The middle section of a cement mixer's drum joins two formed end shells. Call the front shell's joint face zero.

That face is a flat ring, from 316.7 to 341 mm in radius. The rear shell has a bore of 317.7 mm radius that flares, through a bend of 7 mm radius, into a flange whose front face is at 275 mm. All these rounds vary by about 1 mm in diameter, and the joints are to be welded by hand without sizing anything.

Outside, the section carries a steel track ring that runs on two rollers, each pushing with 1,010 N. Inside, blades are welded to it and 100 kg of abrasive mortar tumbles against it. It must hold water. We build 2,000 drums a year.

With 1 mm of scatter, a sleeve joint would jam on one drum and gape on the next. Both ends therefore butt.

The outside diameter is 640 mm. The front edge lands on the flat ring, 1 mm outside its inner limit. The rear edge enters the mouth of the flare until its outer corner touches the bend, which centres it. That contact lies 1.8 mm behind the flange's front face, so the barrel is 276.8 mm long.

The material is 2.28 mm S235 sheet, which can be welded to the shells and blades and leaves some metal to wear. The track ring spreads the rollers' push round the thin wall.

The blank is a plain rectangle, laser cut, rolled and closed by one straight weld. It has no holes, so nothing but the welds has to be watertight. Powder coating follows once the drum is complete.

The model, in OpenSCAD:

```openscad
// Barrel.

$fn = 360;

SHEET = 2.28;
BARREL_R = 320;
FRONT_SEAM_X = -317;
REAR_SEAM_X = -42;
FLANGE_BEND_R = 7;
INSIDE_R = BARREL_R - SHEET;
LAP = FLANGE_BEND_R - sqrt(pow(FLANGE_BEND_R, 2) - pow(FLANGE_BEND_R - SHEET, 2));
BARREL_L = REAR_SEAM_X + LAP - FRONT_SEAM_X;

linear_extrude(height = BARREL_L)
    difference() {
        circle(r = BARREL_R);
        circle(r = INSIDE_R);
    }
```
